This part links a robot's forearm joint to its wrist; its mass loads the drives. Datum: the rear face on the joint's axis, with a 68 mm spigot, twelve M4 screws and, to the far side, a 5 mm dowel on a 130 mm circle, and an 18 mm lead passage 45 mm above the axis. The wrist's tilt axis crosses 450 mm ahead.

On it the wrist reaches 39 and 56 mm to the near and far side, 50 mm off it 54 and 58 mm; it swings 120° either way. Its reducer and far bearing ring have 70 mm pilots and seat 64 mm from the middle, with eight and four M3 screws on 78 mm. Two 40 mm square motors, 114 mm long, drive it by belts 77 mm either side, at centres of 324 and 368 mm. Each hangs from a plate that seats 58 mm from the middle, with three M4 screws below the motor. Zero scales of 16 by 10 mm go on the near side of the root and on the near hub. A 38 mm torch cable follows the axis. The wrist loads the root with 55 N m; spatter; 400 a year.

The wrist must be held on both sides with the cable in between, so the part is a fork. It is sand cast in A356: light, and one casting forms the fork, the motor room and the belt pockets round two cores. A die would cost too much for 400 a year.

The belts run at the sides, so the motors lie crosswise above the cable, in a room that starts 26 mm over the axis. Each belt has a pocket up to 28 mm deep in the fork's outer side, with a web of 6 mm toward the cable.

The fork is 84 mm wide inside and opens toward the tip. There, hubs of 92 mm leave 3 mm beside the wrist on each side. The underside is open, so the torch cable bends freely.

Only the joint faces, cover rims, motor seats and bores are milled. Eight M4 threads a side take covers against spatter.

The part in CadQuery (millimetres):

```python
"""Forearm. x runs forward on the axis of the forearm joint (J4), from 205 mm behind the rear face; z is up, and -y is the near side.
J5 tilts the wrist, and J6 turns the tool flange on it."""

import math
import cadquery as cq

FORE = 655  # along the J4 line to the wrist centre
DRAFT = 1.5  # in degrees, where a shape names no other
STOCK = 2.5  # on the casting's machined faces
LEAD = 0.5  # lead-in chamfer of seats and pilots
PITCH = {3: 0.5, 4: 0.7, 5: 0.8, 6: 1, 8: 1.25, 10: 1.5, 12: 1.75}
DOWEL, DOWEL_DEPTH = 5, 8  # the dowel that clocks the rear joint is pressed into this part


def polar(r, angle, centre=(0, 0)):
    return centre[0] + r * math.cos(math.radians(angle)), centre[1] + r * math.sin(math.radians(angle))


def ring(d, count, start=0, centre=(0, 0)):
    """A bolt circle."""
    return [polar(d / 2, start + 360 * k / count, centre) for k in range(count)]


def box(u0, v0, u1, v1, r=0):
    return [(u0, v0, r), (u1, v0, r), (u1, v1, r), (u0, v1, r)]


def bends(points):
    """Each corner (u, v, radius) of a closed outline, with its two directions and its turn (+ where it is convex)."""
    spots = [cq.Vector(p[0], p[1]) for p in points]
    sense = math.copysign(1, sum(a.cross(b).z for a, b in zip(spots, spots[1:] + spots[:1])))
    for p, before, here, after in zip(points, spots[-1:] + spots[:-1], spots, spots[1:] + spots[:1]):
        a, b = (here - before).normalized(), (after - here).normalized()
        yield here, p[2] if len(p) > 2 else 0, a, b, sense * math.atan2(a.cross(b).z, a.dot(b)), sense


def inset(points, by):
    """The outline moved inward."""
    out = []
    for here, r, a, b, turn, sense in bends(points):
        p = here + cq.Vector(0, 0, sense).cross(a + b).normalized() * (by / math.cos(turn / 2))
        out.append((p.x, p.y, max(r - math.copysign(1, turn) * by, 1) if r else 0))
    return out


def outline(work, points):
    """The closed wire with corners (u, v) or (u, v, radius), drawn on a workplane."""
    arcs = []
    for here, r, a, b, turn, _ in bends(points):
        reach = r * math.tan(abs(turn) / 2)
        middle = here + (b - a).normalized() * (r / math.cos(turn / 2) - r) if reach > 1e-6 else None
        arcs.append((here - a * reach, middle, here + b * reach))
    work = work.moveTo(arcs[0][0].x, arcs[0][0].y)
    for (_, middle, end), following in zip(arcs, arcs[1:] + arcs[:1]):
        if middle is not None:
            work = work.threePointArc(middle, end)
        if (following[0] - end).Length > 1e-6:
            work = work.lineTo(following[0].x, following[0].y)
    return work.close()


def across(axis, at):
    """The workplane at that level of the axis."""
    return {
        "x": cq.Workplane("YZ", origin=(at, 0, 0)),
        "y": cq.Workplane("XZ", origin=(0, at, 0)),
        "z": cq.Workplane("XY", origin=(0, 0, at)),
    }[axis]


def travel(axis, start, end):
    """The extrusion from start to end; the normal of XZ is -y."""
    return start - end if axis == "y" else end - start


def prism(axis, points, start, end):
    return outline(across(axis, start), points).extrude(travel(axis, start, end))


def drafted(axis, points, start, end, draft=DRAFT):
    """The outline at start, drawn in by its draft up to end."""
    drawn_in = inset(points, abs(end - start) * math.tan(math.radians(draft)))
    wires = [outline(across(axis, start), points).val(), outline(across(axis, end), drawn_in).val()]
    return cq.Workplane(obj=cq.Solid.makeLoft(wires, True))


def rods(axis, d, start, end, at=((0, 0),)):
    return across(axis, start).pushPoints(list(at)).circle(d / 2).extrude(travel(axis, start, end))


def cone(d, d_end, start, end, centre):
    """A cone along y."""
    return cq.Solid.makeCone(d / 2, d_end / 2, abs(end - start), cq.Vector(centre[0], start, centre[1]), cq.Vector(0, end - start, 0))


def boss(d, start, end, centre):
    """A round cast boss that narrows toward its end."""
    return cone(d + 2 * abs(end - start) * math.tan(math.radians(2 * DRAFT)), d, start, end, centre)


def tap(part, axis, d, start, end, at):
    """Blind threaded holes, with the core drilled two pitches deeper."""
    bottom = end + math.copysign(2 * PITCH[d], end - start)
    return part.cut(rods(axis, d, start, end, at), clean=False).cut(rods(axis, d - PITCH[d], end, bottom, at), clean=False)


J4_BOLTS = 130
NECK_BOLTS = ring(J4_BOLTS, 12, 15)  # the screws of the rear face
J5_TEETH = (20, 32, 242)
J6_TEETH = (16, 72, 290)


def centres(teeth, pitch):
    """The distance between two pulleys that a belt of so many teeth asks for."""
    r1, r2 = (n * pitch / (2 * math.pi) for n in teeth[:2])
    c = teeth[2] * pitch / 2
    for _ in range(20):
        a = math.asin((r1 - r2) / c)
        c = (teeth[2] * pitch - r1 * (math.pi + 2 * a) - r2 * (math.pi - 2 * a)) / (2 * math.cos(a))
    return c


J4_MARK_Y = (-89.5, -85.5)  # pads for the zero scales of J4, on the part behind and on this one
ROOT_X, ROOT_D, FORK_Y, GAP, WEB, NECK_SPIGOT = 205, 172, 76, 42, 48, 68
NEAR_HUB, NEAR_TIP, FAR_HUB, FAR_TIP = -42, -57, 59, 61  # inner faces of the fork at the wrist: as cast, and 3 clear of it
HUB_D, J5_MARK_X = 92, (47, 45)  # pads for the zero scales on the hub and on the wrist
J5_BORE, J5_SEAT, J5_BOLTS = 70, 64, 78  # the same in both fork arms
PLATE_Y, MOTOR_Z = 58, 48  # wrist motors
MOTOR_ROOM = [(252, 35, 4), (268, 26, 4), (440, 26, 4), (464, 42, 4), (464, 58, 4), (358, 70, 4), (268, 70, 3), (252, 56, 4)]  # its roof follows the skin
RAMP_FOOT, RAMP_TOP = 550, {-1: 572, 1: 568}  # the floor of each belt pocket follows the step in the fork
FORK_BOSS = (12, 9)  # the two ends of the cone round each cover screw
J5 = (FORE, 0)
J5_CENTRES, J6_CENTRES = centres(J5_TEETH, 3), centres(J6_TEETH, 3)
J5_MOTOR, J6_MOTOR = [(FORE - math.sqrt(c * c - MOTOR_Z ** 2), MOTOR_Z) for c in (J5_CENTRES, J6_CENTRES)]
SIDE = [(218, 51, 8), (277, 79, 20), (350, 78, 300), (630, 47, 200), (690, 49, 28), (712, 18, 50), (712, -18, 50), (690, -50, 28), (645, -50, 100), (462, -28, 300),
        (238, -56, 10)]
COVER_SCREWS = [(228, 45), (368, 68), (516, 52), (692, 34), (692, -35), (516, -27), (369, -32), (250, -46)]
LEAD_HOLE, LEAD_HOLE_D = polar(45, 90), 18


def plate_screws(motor):
    return [(motor[0] + x, z) for x, z in ((-14, 13), (14, 13), (0, -6))]


def fork_bosses(side):
    return cq.Compound.makeCompound([cone(*FORK_BOSS, side * 40, side * 95, at) for at in COVER_SCREWS])


def forearm_outside():
    lean = FORK_Y * math.tan(math.radians(1))
    near, far = [drafted("y", inset(SIDE, -lean), 0, y, draft=1) for y in (-FORK_Y - STOCK, FORK_Y + STOCK)]
    root = [(ROOT_X - STOCK - 2.5, 0), (ROOT_X - STOCK, ROOT_D / 2), (213, ROOT_D / 2, 3), (221, 69, 30), (252, 54, 20), (262, 40), (262, 0)]
    body = (
        near.union(far)
        .union(outline(cq.Workplane("XY"), root).revolve(360, (0, 0, 0), (1, 0, 0)))
        .union(drafted("y", box(ROOT_X - 2, -10, ROOT_X + 10.5, 10, 2), -60, -ROOT_D / 2))
        .cut(prism("y", box(ROOT_X - 9, -15, ROOT_X + 15, 15), J4_MARK_Y[1], -90))
    )
    for side, motor in ((-1, J5_MOTOR), (1, J6_MOTOR)):
        floor = side * (J5_SEAT + STOCK)
        x = motor[0]
        pocket = (
            drafted("y", inset(SIDE, 7.5), side * WEB, side * 90, draft=-2)
            .cut(prism("z", [(RAMP_FOOT, 0), (RAMP_FOOT, side * WEB), (RAMP_TOP[side], floor), (740, floor), (740, 0)], -70, 70))
            .cut(fork_bosses(side))
            .cut(drafted("y", box(200, -70, 234, 70), side * 40, side * 68))
            .cut(drafted("y", box(x - 22, -14, x + 22, 22, 6), side * 40, side * (PLATE_Y + STOCK)))
        )
        body = body.cut(pocket)
    return body


def forearm_gap():
    """The gap of the fork with the tunnel for the torch cable."""
    tunnel = prism("z", box(256, -GAP + 0.5, 540, GAP - 0.5, 20), -89, 40).intersect(
        prism("y", [(250, -95), (250, 27), (272, 20), (440, 20, 20), (505, 60), (545, 60), (545, -95)], -50, 50)
    )
    return (
        prism("z", [(472, -GAP, 26), (556, -GAP, 20), (574, NEAR_TIP, 20), (750, NEAR_TIP), (750, FAR_TIP), (574, FAR_TIP, 20), (556, GAP, 20), (472, GAP, 26)],
              -90, 100)
        .cut(boss(HUB_D, NEAR_TIP - 2, NEAR_HUB, J5))
        .cut(boss(HUB_D, FAR_TIP + 2, FAR_HUB, J5))
        .cut(prism("y", box(FORE + 38, -10, FORE + J5_MARK_X[0], 10), NEAR_TIP - 2, NEAR_HUB))
        .union(tunnel)
        .union(rods("x", 52, 175, 260))
        .union(rods("y", J5_BORE - 2 * STOCK, -100, 100, [J5]))
    )


def motor_room():
    """The room for the wrist motors."""
    return prism("y", MOTOR_ROOM, -100, 100).cut(fork_bosses(-1)).cut(fork_bosses(1))


fork = forearm_outside().cut(forearm_gap()).cut(motor_room())

# rear face, with its spigot seat, screws, dowel and lead hole
r = NECK_SPIGOT / 2
neck_seat = (
    cq.Workplane("XY", origin=(ROOT_X, 0, 0))
    .polyline([(0, 0), (0, r + LEAD), (LEAD, r), (4, r), (4, 0)])
    .close()
    .revolve(360, (0, 0, 0), (1, 0, 0))
)
r, deep = DOWEL / 2, DOWEL_DEPTH + 1
neck_dowel = (
    cq.Workplane("XY", origin=(ROOT_X, J4_BOLTS / 2, 0))
    .polyline([(0, 0), (0, r), (deep, r), (deep, r - 0.1), (deep + 0.6, r - 0.1), (deep + 0.6 + 0.6 * (r - 0.1), 0)])
    .close()
    .revolve(360, (0, 0, 0), (1, 0, 0))
)
fork = fork.cut(rods("x", 200, ROOT_X, ROOT_X - 7), clean=False).cut(neck_seat, clean=False)
fork = tap(fork, "x", 4, ROOT_X, ROOT_X + 11, NECK_BOLTS)
fork = fork.cut(neck_dowel, clean=False).cut(rods("x", LEAD_HOLE_D, ROOT_X, ROOT_X + 56, [LEAD_HOLE]), clean=False)

# fork arms: cover face, motor plate and wrist bearing seat
for side, motor, depth in ((-1, J5_MOTOR, 25), (1, J6_MOTOR, 8)):
    fork = fork.cut(prism("y", box(216, -85, 745, 108, 11), side * FORK_Y, side * (FORK_Y + 5)), clean=False)
    fork = tap(fork, "y", 4, side * FORK_Y, side * (FORK_Y - 10), COVER_SCREWS)
    fork = fork.cut(prism("y", box(motor[0] - 27, -18, motor[0] + 27, 30, 7), side * PLATE_Y, side * (PLATE_Y + 5)), clean=False)
    fork = tap(fork, "y", 4, side * PLATE_Y, side * (PLATE_Y - 10), plate_screws(motor))
    r = J5_BORE / 2
    seat = (
        cq.Workplane("XY", origin=(FORE, side * J5_SEAT, 0))
        .polyline([(0, 0), (r + LEAD, 0), (r, -side * LEAD), (r, -side * depth), (0, -side * depth)])
        .close()
        .revolve(360, (0, 0, 0), (0, 1, 0))
    )
    fork = fork.cut(rods("y", 88, side * FORK_Y, side * J5_SEAT, [J5]), clean=False).cut(seat, clean=False)

# hub screws: blind on the near side, through on the far side
fork = tap(fork, "y", 3, -J5_SEAT, -J5_SEAT + 7, ring(J5_BOLTS, 8, 22.5, J5))
fork = fork.cut(rods("y", 3, J5_SEAT, J5_SEAT - 9, ring(J5_BOLTS, 4, 45, J5)), clean=False)

result = fork
```
